Behind a toy robot's face sit two milky eyes, each lit in its own colour by lamps on one shared circuit board. Design the piece that keeps each eye's light out of the other and backs the lenses up.

Origin: the board's front face, midway between the eyes, z forward. The eyes are ovals 24 mm wide and 27 high, centred at x = ±22, with flanges 1.4 mm larger all round whose backs lie at z = 8.8. Both lenses are one milky moulding: a bar 8 mm high and 1.3 mm thick, its back also at z = 8.8, joins their flanges. The lamps stand behind the middle of each eye. Two posts of the face, 4 mm across, come down to z = 1.2 at (0, ±12.5); 2 mm screws enter them from behind the board. All this sits in an opening 74 mm wide, from y = -21.5 to 23.5.

No load beyond the screws' clamping. 100,000 a year.

Two oval tubes on one plate do the job. Each runs the full 8.8 mm from board to flange, so light has no open way round it. Some can still creep from eye to eye inside the milky bar that joins the lenses, which the tubes can't block. It has 20 mm to go in plastic 1.3 mm thick, so I expect it to be faint; the first lit sample, seen in the dark with one eye on, must show it. If it can be seen, the bar is painted matt black. Inside, each tube is 24 x 27 mm at the lens, the eye's own size, and its wall of just over 1 mm ends under the flange and backs the lens up there.

The plate is 1.2 mm thick, the gap between board and posts. The two screws clamp board, plate and posts together, and the piece needs no fixing of its own. An upright bar 8 mm wide carries the 2.3 mm screw holes; a cross bar 14 mm high ties the tubes together.

I mould it in white ABS, which throws the light forward, where black would swallow it. The tubes' inside and outside lean 1 degree in opposite ways, so each draws cleanly from the mould. Across both tubes it measures 70.4 mm, which clears the 74 mm opening.

The part in build123d (millimetres):

```python
"""Eye baffle. Two tubes that keep each lamp's light to its eye and back the lenses up.

Drawn where it stands in the head: the brief's origin lies at (0, EYE_H, EYE_BOARD_Z).
"""

from math import atan2, cos, radians, tan
from build123d import *

RIB = 1.2
DRAFT = 1.0
CORE_DRAFT = 0.6  # edges of the two bars
SMALL_SCREW = (2, 6)
EYE_X, EYE_H, EYE = 22, 208.5, (24, 27)
LENS_Z, EYE_BOARD_Z, EYE_POST = 36.8, 28, 12.5


def slope(angle):
    return tan(radians(angle))


def box(x0, y0, x1, y1, r=0.0):
    return [(x0, y0, r), (x1, y0, r), (x1, y1, r), (x0, y1, r)]


def centred(w, h, r=0.0, at=(0, 0)):
    return box(at[0] - w / 2, at[1] - h / 2, at[0] + w / 2, at[1] + h / 2, r)


def outline(corners, inset=0.0, z=0.0):
    """The wire through corners (x, y, radius), anticlockwise, drawn in by inset."""
    arcs = []
    for before, (x, y, r), after in zip([corners[-1], *corners], corners, [*corners[1:], corners[0]]):
        a, b = Vector(x - before[0], y - before[1]).normalized(), Vector(after[0] - x, after[1] - y).normalized()
        turn = atan2(a.cross(b).Z, a.dot(b))
        way = 1 if turn > 0 else -1
        inward = Vector(-a.Y - b.Y, a.X + b.X).normalized()
        corner = Vector(x, y, z) + inward * (inset / cos(turn / 2))
        r = max(r - way * inset, 0.2) if r else 0
        leg = r * tan(abs(turn) / 2)
        arcs.append((corner - a * leg, corner + inward * (way * r * (1 / cos(turn / 2) - 1)), corner + b * leg, r))
    edges = []
    for (start, middle, end, r), following in zip(arcs, [*arcs[1:], arcs[0]]):
        if r:
            edges.append(Edge.make_three_point_arc(start, middle, end))
        if (following[0] - end).length > 1e-5:
            edges.append(Edge.make_line(end, following[0]))
    return Wire(edges)


def tip_edges(solid, up=True):
    return solid.faces().sort_by(Axis.Z)[-1 if up else 0].edges()


class Pad(BasePartObject):
    """An outline extruded along Z from root to tip, narrowing by its draft, with a round edge or a bevel at the tip."""

    def __init__(self, corners, root, tip, draft=CORE_DRAFT, edge=0.0, inset=0.0, bevel=0.0, mode=Mode.ADD):
        solid = Solid.make_loft([outline(corners, inset, root), outline(corners, inset + abs(tip - root) * slope(draft), tip)], ruled=True)
        if bevel:
            solid = solid.chamfer(bevel, None, tip_edges(solid, tip > root).filter_by(Axis.X))
        super().__init__(solid.fillet(edge, tip_edges(solid, tip > root)) if edge > 0.1 else solid, mode=mode)


class Turned(BasePartObject):
    """A profile of (radius, height) or (radius, height, corner radius), anticlockwise, revolved about Z."""

    def __init__(self, profile, rotation=(0, 0, 0), mode=Mode.ADD):
        section = Plane.XZ * Face(outline([(*p, 0)[:3] for p in profile]))
        super().__init__(Solid.revolve(section, 360, Axis.Z), rotation=rotation, mode=mode)


class Post(Turned):
    """A round boss, peg or hole from root to tip, d across at its tip; lead is the chamfer there."""

    def __init__(self, d, root, tip, draft=CORE_DRAFT, lead=0.0, rotation=(0, 0, 0), mode=Mode.ADD):
        way = 1 if tip > root else -1
        end = [(d / 2, tip - way * lead), (d / 2 - lead, tip)] if lead else [(d / 2, tip)]
        profile = [(0, root), (d / 2 + (abs(tip - root) - lead) * slope(draft), root), *end, (0, tip)]
        super().__init__(profile[::way], rotation, mode)


def clear(screw):
    return screw[0] + 0.3


def eyes(grow, root, tip, mode=Mode.ADD):
    """Two oval prisms, grown from the eyes' outline, that narrow toward tip."""
    lean = abs(tip - root) * slope(DRAFT)
    oval = lambda x, z, g: Wire([Pos(x, EYE_H, z) * Rot(0, 0, 90) * Edge.make_ellipse(EYE[1] / 2 + g, EYE[0] / 2 + g)])
    add([Solid.make_loft([oval(x, root, grow), oval(x, tip, grow - lean)], ruled=True) for x in (-EYE_X, EYE_X)], mode=mode)


EYE_POSTS = [(0, EYE_H - EYE_POST), (0, EYE_H + EYE_POST)]

with BuildPart() as baffle:
    eyes(1.2, EYE_BOARD_Z, LENS_Z)
    Pad(centred(2 * EYE_X - 8, 14, 0, (0, EYE_H)), EYE_BOARD_Z, EYE_BOARD_Z + RIB)
    Pad(centred(8, 2 * EYE_POST + 8, 3.5, (0, EYE_H)), EYE_BOARD_Z, EYE_BOARD_Z + RIB)
    eyes(0, LENS_Z, EYE_BOARD_Z, Mode.SUBTRACT)
    with Locations(*EYE_POSTS):
        Post(clear(SMALL_SCREW), EYE_BOARD_Z, EYE_BOARD_Z + 2, 0, mode=Mode.SUBTRACT)

result = baffle.part
```
